The rotor of our 18 V motor must blow its own cooling air, at up to 29,000 rpm in either direction. Air comes along the commutator and through the winding, and leaves outward. The fan is carried by the core. Heights count from the core's coated rear face.

- Core: 32 mm across, with ten slot mouths 2.3 mm wide (±0.02), every 36 degrees, between R15 and R16. Their steel is bare from 0.3 to 3.5 mm below zero. Elsewhere an uneven epoxy coat covers it.
- Coils: out to R14 and up to 3.9 mm. Keep 0.5 mm off them.
- The fan goes on after winding, over a commutator 18 mm across.
- Below 0.5 mm nothing may stand outside the core, which passes between magnets.
- Chamber: 47 mm across, from 0.5 to 9.5 mm.

It must sit central enough for balancing and never come loose. 200,000 a year.

Since the motor reverses, the 16 blades are straight and radial. They stand between a mounting ring on the core and a plate above, 42.5 mm across and 7.8 mm up. The plate's 26 mm eye passes the commutator and lets the air in.

The ring runs from R14.6 to R15.9: 0.6 mm off the coils and just inside the core's edge.

An uneven coat can't centre the fan, but the bare mouths can. Ten tabs 3 mm long reach into them. Each carries two crush ribs, 2.4 mm over both, so 0.05 mm tight a side. The tab itself is 2.1 mm wide, which leaves about 0.1 mm for epoxy on each flank. The ribs centre and drive; the glue holds. Tapered tips, about 1.6 mm wide, find the mouths.

PA6-GF30 is light and stiff enough for thin walls, and a two-part mould will do. Windows in the plate, right above the ring, let the upper half reach down to it. Blades have 1 degree of draft.

The part in CadQuery (millimetres):

```python
"""Fan. Straight blades, since the motor runs both ways; their inner edges clear the end turns."""

from math import radians, tan
import cadquery as cq

SLOTS = 10
CORE_D = 32
MOUTH = 2.3
SLOT_ROOF_R = 15
FAN_D, FAN_H, FAN_DRAFT = 42.5, 7.8, 1
BLADES, BLADE_T, BLADE_CORNER, BLADE_PHASE = 16, 1.1, 2, 5
PLATE_T, EYE_R, EYE_H, RING_R, RING_H = 1, 13, 1.6, CORE_D / 2 - 0.1, 1.2
TAB_L = 3
RING_T, WINDOW_DRAFT = 1.3, 2  # ring and tabs stay 0.6 off the outer coils, which leaves room for enamel, resin and stray turns
GLUE_GAP, TAB_LEAD, TAB_LEAD_ANGLE, RIB_D, RIB_CRUSH = 0.1, 0.6, 20, 0.5, 0.05  # gap and crush are for each side of a tab


def fan_window():
    """Section of the openings between plate and eye ring."""
    # The mould reaches the top of the mounting ring through them
    lean = (FAN_H - RING_H) * tan(radians(WINDOW_DRAFT))
    return [(RING_R - RING_T, RING_H), (RING_R, RING_H), (RING_R + lean, FAN_H), (RING_R - RING_T - lean, FAN_H)]


def taper(width, length, draft):
    """One side of a tab or rib, from its root down to the end of its lead-in."""
    waist = width / 2 - (length - TAB_LEAD) * tan(radians(draft))
    return [(width / 2, 0), (waist, TAB_LEAD - length), (waist - TAB_LEAD * tan(radians(TAB_LEAD_ANGLE)), -length)]


def both_sides(side):
    """Closed outline from the points of its right side."""
    return side + [(-x, y) for x, y in reversed(side)]


def fan_tab():
    """A tapered key in a slot's mouth, with room for glue on both flanks."""
    middle = RING_R - RING_T / 2
    flanks = (
        cq.Workplane("YZ")
        .polyline(both_sides(taper(MOUTH - 2 * GLUE_GAP, TAB_L, FAN_DRAFT)))
        .close()
        .extrude(CORE_D)
    )
    return (
        cq.Workplane("XZ", origin=(middle, 0, 0))
        .polyline(both_sides(taper(RING_T, TAB_L, FAN_DRAFT)))
        .close()
        .revolve(360, (-middle, 0, 0), (-middle, 1, 0))
        .intersect(flanks)
    )


def crush_ribs():
    """One on each flank of a tab, behind its lead-in. They bear on the mouth's bare steel; ten such pairs centre the fan and drive it."""
    length = TAB_L - TAB_LEAD
    rib = (
        cq.Workplane("XZ")
        .polyline([(0, 0), *taper(RIB_D, length, 0), (0, -length)])
        .close()
        .revolve(360, (0, 0, 0), (0, 1, 0))
    )
    x, y = (SLOT_ROOF_R + CORE_D / 2) / 2, MOUTH / 2 + RIB_CRUSH - RIB_D / 2
    return cq.Workplane("XY").pushPoints([(x, -y), (x, y)]).eachpoint(lambda loc: rib.val().moved(loc))


def blade_slab(draft):
    """A blade's two flanks, from the top of the fan down."""
    foot = BLADE_T / 2 - FAN_H * tan(radians(draft))
    return cq.Workplane("YZ").polyline(both_sides([(BLADE_T / 2, FAN_H), (foot, 0)])).close().extrude(FAN_D)


def ring(points):
    """Revolve a section about the fan's axis."""
    return cq.Workplane("XZ").polyline(points).close().revolve(360, (0, 0, 0), (0, 1, 0))


window, rim, slope = fan_window(), FAN_D / 2, tan(radians(FAN_DRAFT))
openings = ring(window)

blade = (
    ring([
        window[0], (rim - FAN_H * slope, RING_H), (rim, FAN_H), (EYE_R, FAN_H),
        (EYE_R + FAN_H * slope, FAN_H - EYE_H), (RING_R - RING_T, FAN_H - 2 * EYE_H),
    ])
    .faces("<Z")
    .edges(cq.selectors.RadiusNthSelector(-1))
    .fillet(BLADE_CORNER)
    .intersect(blade_slab(FAN_DRAFT))
)
post = openings.intersect(blade_slab(-FAN_DRAFT))  # under the openings, a blade's draft runs the other way
blade = blade.union(post)
tab = fan_tab().union(crush_ribs())

blades = (
    cq.Workplane("XY")
    .polarArray(0, BLADE_PHASE, 360, BLADES)
    .eachpoint(lambda loc: blade.val().moved(loc))
)
tabs = cq.Workplane("XY").polarArray(0, 0, 360, SLOTS).eachpoint(lambda loc: tab.val().moved(loc))

fan = (
    ring([(EYE_R, FAN_H - EYE_H), (rim, FAN_H - PLATE_T), (rim, FAN_H), (EYE_R, FAN_H)])
    .cut(openings)
    .union(ring([(RING_R - RING_T, 0), (RING_R, 0), (RING_R, RING_H), (RING_R - RING_T, RING_H)]))
    .union(blades)
    .union(tabs)
    .cut(cq.Workplane(obj=cq.Solid.makeCone(
        RING_R - RING_T + (TAB_L + RING_H) * slope, RING_R - RING_T, TAB_L + RING_H, cq.Vector(0, 0, -TAB_L)
    )))
)

result = fan
```
